- A rubber flap closes the inlet of a pool robot's filter basket when the pump stops. This part holds the flap's front edge down.
- Flap: 2 mm thick, 144 mm wide, with three 6 mm holes at 0 and ±48 mm. Its front edge lies 6 mm ahead of the line of the holes.
- Under it, all at one height: a 6.7 mm plastic boss with a pilot hole below each flap hole, for 2.9 mm screws with 5.5 mm heads, and the inlet's flat rim, which runs from 3 mm behind the hole line to the opening. Ahead of the rim, between the bosses, nothing lies under the flap.
- The inlet opening starts 7.8 mm behind the hole line. The flap must swing up by 60 degrees there.
- The rubber should be squeezed by about 15 %, however hard the screws are driven.
- Always in chlorinated water, with leaves and grit passing.
- One per robot, 60,000 a year.

Screws that press straight on rubber either crush it or work loose as it creeps. So the strip carries its own stops: three round spacers, 5.7 mm across, that pass through the flap's 6 mm holes. They are 1.7 mm long against 2 mm of rubber. The screws clamp them onto the solid bosses, and beside the screws the rubber is squeezed by 15 % each time, on the 1.5 mm where the bar lies over the rim.

Between the screws the squeeze is less. At 15 %, rubber of about 3 MPa pushes back with 0.45 MPa x 1.5 mm = 0.7 N/mm. That would bow the bar (PP of 1400 MPa, 10 mm⁴, held at both ends of a 48 mm span) by about 0.7 mm, more than the whole squeeze of 0.3 mm. So it settles at roughly 3 % midway, and there the part as drawn misses the 15 %. The bar still lies on the rubber there, and the spacers in its holes keep the flap from creeping out.

The bar must become stiffer: 4 mm thick, in PP with 30 % glass. With 6000 MPa and 48 mm⁴ it bows by only 0.03 mm under the same 0.7 N/mm, which leaves about 13 % midway. Screws 13 mm long then still reach 7.3 mm into the bosses.

The bar is 9 mm wide, 136 mm long and 2.4 mm thick. Its rear edge lies 4.5 mm behind the screws, which leaves 3.3 mm of free rubber before the opening, where the flap bends.

PP stands the water and moulds easily in a plain two-plate tool, gated at one end. The holes are 3.4 mm, so a spacer's wall is still about 1.1 mm.

The part in build123d (millimetres):

```python
"""Flap strip."""

import functools
import math
from build123d import *

DRAFT = 0.6  # degrees, on the spacers; the bar's sides lean by 3, and the holes are straight
SLOPE = math.tan(math.radians(DRAFT))
SMALL_CLEAR = 3.4
FLAP_SCREWS = (-48, 0, 48)


def level(z):
    return Plane.XY.offset(z)


def turned(profile, *places, mode=Mode.ADD):
    """Revolves a profile of (radius, height) about z, at each of the places."""
    with BuildPart() as body:
        with BuildSketch(Plane.XZ):
            Polygon(*profile, align=None)
        revolve(axis=Axis.Z)
    if mode == Mode.PRIVATE:
        return [Location(p) * body.part for p in places] if places else body.part
    with Locations(*(places or [(0, 0)])):
        add(body.part, mode=mode)


def pin(d, root, tip, *places, mode=Mode.ADD):
    """A round boss or hole that narrows by the draft from its root, where it is d across, to its tip."""
    return turned([(0, root), (d / 2, root), (d / 2 - abs(tip - root) * SLOPE, tip), (0, tip)], *places, mode=mode)


def hole(d, mouth, bottom, *places, lead=0.4, mode=Mode.SUBTRACT):
    """A straight hole with a lead-in at its mouth."""
    way = math.copysign(1, bottom - mouth)
    turned([(0, mouth), (d / 2 + lead, mouth), (d / 2, mouth + way * lead), (d / 2, bottom), (0, bottom)], *places, mode=mode)


def slab(length, width, radius, root, tip, *places, draft=DRAFT, mode=Mode.ADD):
    """A rounded block that narrows by the draft from its root to its tip."""
    less = abs(tip - root) * math.tan(math.radians(draft))
    with BuildPart() as body:
        for z, inset in ((root, 0), (tip, less)):
            with BuildSketch(level(z)):
                if radius:
                    RectangleRounded(length - 2 * inset, width - 2 * inset, max(radius - inset, 0.2))
                else:
                    Rectangle(length - 2 * inset, width - 2 * inset)
        loft(ruled=True)
    if mode == Mode.PRIVATE:
        return [Location(p) * body.part for p in places] if places else body.part
    with Locations(*(places or [(0, 0)])):
        add(body.part, mode=mode)


FLAP_W = 144
INLET_T = 2
STRIP_T = 2.4
SPACER_D = 5.7
SPACER_L = 0.85 * INLET_T


@functools.cache
def make_flap_strip():
    """Its spacers pass through the flap, so that the screws clamp on solid plastic and squeeze the rubber by 15%."""
    screws = [(0, y) for y in FLAP_SCREWS]
    with BuildPart() as part:
        slab(9, FLAP_W - 8, 3, 0, STRIP_T, draft=3)
        pin(SPACER_D, 0, -SPACER_L, *screws)
        hole(SMALL_CLEAR, STRIP_T, -SPACER_L, *screws, lead=0.2)
    return part.part


result = make_flap_strip()
```
